- Carries the toothed pulley that drives a simulator's floor carriage, and brings it the gearbox's torque.
- Datum: middle of the pulley, z toward the gearbox.
- Pulley: 82 mm wide (z −41 to 41), bore 30 mm, keyway for an 8 × 7 mm key.
- Two ball bearings, bore 25 mm, 15 mm wide, from z = ±50 outward. Their inner rings measure 33.6 mm across at the shoulder.
- A loose sleeve fills the gap from z −50 to −41.
- Coupling hub, bore 25 mm, grips from z 74 to 109.
- Goes in from the gearbox side, through a 52 mm bore.
- Torque 250 N m, reversing all day; the belt pulls sideways with about 5 kN.
- Indoors; 18 a year.

The torque reverses constantly, so fit and fatigue matter more than bulk. I turn the shaft from 42CrMo4 and grind the seats between centres, so that both bearings and the coupling share one axis. In the 25 mm end, 250 N m gives 16T/πd³ = 81 MPa of shear, which this steel carries easily where the shaft is plain. But at z 50, where the whole torque passes, a fatigue crack could start in a sharp inner corner, and a grinding wheel can't cut one. So both bearing shoulders have a radius of 0.8 mm, which clears the bearings' 1 mm corners. With it the stress peaks at about 1.9 × 81 = 154 MPa, against some 250 MPa that this steel, quenched and tempered, stands in reversing torsion. The corner at z 41, where the body meets the collar, passes the same torque. A plain radius there would foul the edge of the pulley's bore, so it has an undercut with a radius of 0.8 mm, 0.3 mm deep in the body and 0.2 mm in the collar's face. Cut into the body alone, that radius would still hold the pulley 0.17 mm off the collar. In the 29.4 mm that the undercut leaves, 250 N m gives 50 MPa, which peaks at about 2 × 50 = 100 MPa.

The body is 29.98 mm, so the pulley slides on. Retaining compound fills the gap against fretting. A collar of 38 mm at z 41 stops the pulley, and still passes the 52 mm bore. Toward the bearing it tapers to 32 mm, which keeps it on the inner ring.

The keyseat is 70 mm long and 4 mm deep. With 62 mm of straight flank standing 3 mm proud, the key sees 16.7 kN / 186 mm² = 90 MPa. The shaft ends flush with the bearing at one end and with the coupling hub at the other. Blackening is enough indoors.

The model, in OpenSCAD:

```openscad
// Pulley shaft. It slides through the pulley up to its collar, with retaining compound against fretting.

$fn = 180;

BEARING_6205 = [25, 52, 15];
PULLEY_WIDE = 82;
SHAFT_BODY = 29.98;
SHAFT_COLLAR = 38;
SHAFT_SHOULDER = 50;
SHAFT_END = 109;
PULLEY_KEY = 70;
CORNER_RADIUS = 0.8;
UNDERCUT = [0.3, 0.2];  // the undercut's depth in the body, and in the collar's face

d = BEARING_6205[0] + 0.01;  // k5 seats
tail = SHAFT_SHOULDER + BEARING_6205[2];
collar = PULLEY_WIDE / 2;
neck = SHAFT_BODY - 2 * UNDERCUT[0];
face = collar + UNDERCUT[1];

// The rounded corner between a seat of diameter d and a shoulder at z.
// The seat is below the shoulder (side = -1) or above it (side = 1).
function corner(d, z, side, r = CORNER_RADIUS, steps = 16) = [
    for (i = [0 : steps])
        let (a = 225 + 45 * side - 90 * i / steps)
        [d / 2 + r + r * cos(a), z + side * r + r * sin(a)]
];

// DIN 6885 A, on the +x side of a shaft along z.
module keyseat(d, z, wide, long, deep) {
    translate([d / 2 - deep, 0, z])
        rotate([90, 0, 90])
            linear_extrude(deep + 1)
                hull()
                    for (side = [-1, 1])
                        translate([0, side * (long - wide) / 2])
                            circle(d = wide);
}

// The section that is revolved about z, from [radius, z] corners.
module half_section() {
    polygon([
        [0, -tail],
        [d / 2 - 1, -tail],
        [d / 2, 1 - tail],
        each corner(d, -SHAFT_SHOULDER, -1),
        [29 / 2, -SHAFT_SHOULDER],
        [SHAFT_BODY / 2, 0.5 - SHAFT_SHOULDER],
        [SHAFT_BODY / 2, collar - 2.5],
        [neck / 2, collar - 1.4],
        each corner(neck, face, -1),
        [neck / 2 + 1, face],
        [34 / 2, collar],
        [SHAFT_COLLAR / 2, collar],
        [SHAFT_COLLAR / 2, SHAFT_SHOULDER - 3],
        [32 / 2, SHAFT_SHOULDER],
        each corner(d, SHAFT_SHOULDER, 1),
        [d / 2, SHAFT_END - 1],
        [d / 2 - 1, SHAFT_END],
        [0, SHAFT_END]
    ]);
}

difference() {
    rotate_extrude() half_section();
    keyseat(30, 0, 8, PULLEY_KEY, 4);
}
```
